We need a piece that seats a quadcopter on the top beam of its display stand and lets it go by hand, 12 a year. Measured from the craft's centre, its flat underside has four M4 threads at radius 112 mm, at 0, 90, 180 and 270 degrees. Button heads 7.6 mm across stand down from it at 131 mm out on those lines, 22 mm to each side, and four more at radius 95 mm, 20 degrees off the lines. A central opening 166 mm across leaves room for heads 3.5 mm high. The beam passes under the centre at 63 degrees; it is 30 mm wide, with a slot for M6 nuts. A push on the craft can tilt it about the beam with 55 N m.

The four threads and the heads between them suggest a cross: it reaches the threads and leaves the heads free. I laser cut it from 4 mm 6061-T6, then tumble and anodise it.

Each tip is 35.5 mm wide and lies between two heads that leave 36.4 mm, so the craft finds its place as it is lowered. The tips end at radius 138 mm. Holes of 5 mm take M4 thumb screws from below, and at 63 degrees the beam clears all four.

Two 6.6 mm holes, 45 mm from the centre along the beam, put the M6 heads inside the craft's opening.

Under 55 N m the most loaded arm takes about 220 N at its thumb screw, 84 mm from the 56 mm wide root. That is 18,400 N mm on 149 mm³, or 123 MPa, under half the alloy's yield. Fillets of 15 mm ease the inner corners.

CAD program (CadQuery, mm):

```python
"""Stand saddle. A cross on the top beam. The craft's flat underside lies on it, with each tip between the heads of two screws."""

import math
import cadquery as cq

ROOT_INNER = (131, 22)
CLINCH_R = 112
STAND_TURN = 63
SADDLE_T, SADDLE_R, SADDLE_ROOT, SADDLE_TIP, SADDLE_SCREW, SADDLE_HOLES = 4, 138, 56, 35.5, 45, (5, 6.6)


def polar(radius, angle):
    return radius * math.cos(math.radians(angle)), radius * math.sin(math.radians(angle))


CLINCH_NUTS = [polar(CLINCH_R, 90 * k) for k in range(4)]
SADDLE_SCREWS = [polar(side * SADDLE_SCREW, STAND_TURN) for side in (1, -1)]

root, tip, waist = SADDLE_ROOT / 2, SADDLE_TIP / 2, ROOT_INNER[0] - 6
arm = [(root, -root), (waist, -tip), (SADDLE_R, -tip), (SADDLE_R, tip), (waist, tip)]
outline = (
    arm
    + [(-y, x) for x, y in arm]
    + [(-x, -y) for x, y in arm]
    + [(y, -x) for x, y in arm]
)

cross = cq.Workplane("XY").polyline(outline).close().extrude(SADDLE_T)
cross = cross.edges("|Z").filter(lambda e: e.Center().Length < SADDLE_ROOT).fillet(15)
cross = cross.edges("|Z").filter(lambda e: e.Center().Length > SADDLE_R).fillet(4)
for holes, d in zip((CLINCH_NUTS, SADDLE_SCREWS), SADDLE_HOLES):
    cross = cross.cut(cq.Workplane("XY").pushPoints(holes).circle(d / 2).extrude(SADDLE_T))

result = cross
```
